- Last idler before the output of a steering servo; runs free on a hardened Ø1.2 mm pin.
- Datum: z 0 at the underside of the output wheel that it drives.
- Output wheel: steel, 30 teeth, module 0.4, shift −0.2, centres 8.45 mm, z 0 to 2.4; reduction 2.7:1. Its Ø4.9 mm shaft continues upwards.
- Driver: nylon pinion, 8 teeth, module 0.4, shift +0.53, centres 7.3 mm, up to z 5.8; reduction 3.6:1. On the same axis its hub, Ø7.8 mm, rises to z 2.5, and its own wheel, Ø12.1 mm, has its top at z −0.6.
- Below: a plastic gear's end face at z −0.55 carries it.
- Above: the pin's fixed Ø3 mm socket comes down to z 4.75; float 0.25 mm.
- 0.11 N m at stall, 230 rpm, both ways, with knocks.
- Yearly need 100,000.

At stall the small teeth carry 110 / 2.2 = 50 N on a 2.4 mm face, roughly 150 MPa. That is more than filled nylon bears, so this gear is 42CrMo4.

The 11-tooth pinion runs straight up into the 29-tooth wheel, which leaves a hob no run-out. Metal injection moulding forms both sets together. The bore is then reamed to 1.23 mm and the gear hardened to run on its pin.

The wheel starts at z 3.0, which is 0.6 mm over the output wheel. Its tips reach 5.87 mm radius and just pass the output shaft, with 0.14 mm between them. A face of 2.8 mm spreads the load on the nylon teeth that drive it.

A dish in the top, 7 mm wide and 1.3 mm deep, lets the pin's socket reach down into the wheel, so the pin is held close to the load. A foot of 2.1 mm diameter stands on the gear below.

The model, in CadQuery:

```python
"""Third gear."""

import math
import cadquery as cq

ROOT_R = 0.3
MESH_3 = 0.4, (8, 0.53, 1.02, -0.16), (29, -0.8, 0.97, 0.26)
MESH_4 = 0.4, (11, 0.7, 1.15, -0.36), (30, -0.2, 1.05, 0.38)
PRESSURE_ANGLE = 20
WHEEL_GAP = 0.6
GEAR_BORE = 1.23
OUTPUT_FACE = 2.4
GEAR_3_FACE = 2.8
DISH_D = 7
DISH_H = 1.3
FOOT_D = 2.1
FOOT_H = 0.55
GEAR_3_H = OUTPUT_FACE + WHEEL_GAP + GEAR_3_FACE


def polar(radius, angle):
    return radius * math.cos(math.radians(angle)), radius * math.sin(math.radians(angle))


def level(z):
    return cq.Workplane("XY", origin=(0, 0, z))


def spur(plane, module, gear):
    """Involute teeth with round roots, the first one on +x."""
    count, shift, addendum, thinning = gear
    alpha = math.radians(PRESSURE_ANGLE)
    pitch = module * count / 2
    base, tip, root = pitch * math.cos(alpha), pitch + module * (shift + addendum), pitch + module * (shift - 1.25)
    start = max(base, root + module / 4)
    low, high = (math.sqrt(r ** 2 - base ** 2) for r in (start, tip))
    flank = [math.hypot(base, low + (high - low) * k / 4) for k in range(5)]

    def half(radius):
        roll = math.acos(min(base / radius, 1))
        return math.degrees((math.pi / 2 + 2 * shift * math.tan(alpha) - thinning) / count + math.tan(alpha) - alpha - math.tan(roll) + roll)

    step = 360 / count
    teeth = plane.moveTo(*polar(start, -half(start)))
    for at in (k * step for k in range(count)):
        rise = [polar(r, at - half(r)) for r in flank]
        fall = [polar(r, at + half(r)) for r in flank]
        teeth = (
            teeth
            .threePointArc(rise[1], rise[2])
            .threePointArc(rise[3], rise[4])
            .threePointArc(polar(tip, at), fall[4])
            .threePointArc(fall[3], fall[2])
            .threePointArc(fall[1], fall[0])
            .threePointArc(polar(root, at + step / 2), polar(start, at + step - half(start)))
        )
    return teeth.close()


bore = GEAR_BORE

gear = spur(level(0), MESH_4[0], MESH_4[1]).extrude(GEAR_3_H)
gear = gear.union(spur(level(GEAR_3_H - GEAR_3_FACE), MESH_3[0], MESH_3[2]).extrude(GEAR_3_FACE))

# the cover's pin socket reaches down into a dish
dish = level(GEAR_3_H - DISH_H).circle(DISH_D / 2).extrude(DISH_H).faces("<Z").edges().fillet(ROOT_R)
gear = gear.cut(dish)

# its foot stands on the first gear
gear = gear.union(level(-FOOT_H).circle(FOOT_D / 2).extrude(FOOT_H))
gear = gear.faces("<Z").workplane(origin=(0, 0, 0)).cskHole(bore, GEAR_BORE + 2 * 0.12, 60, depth=GEAR_3_H)

result = gear
```
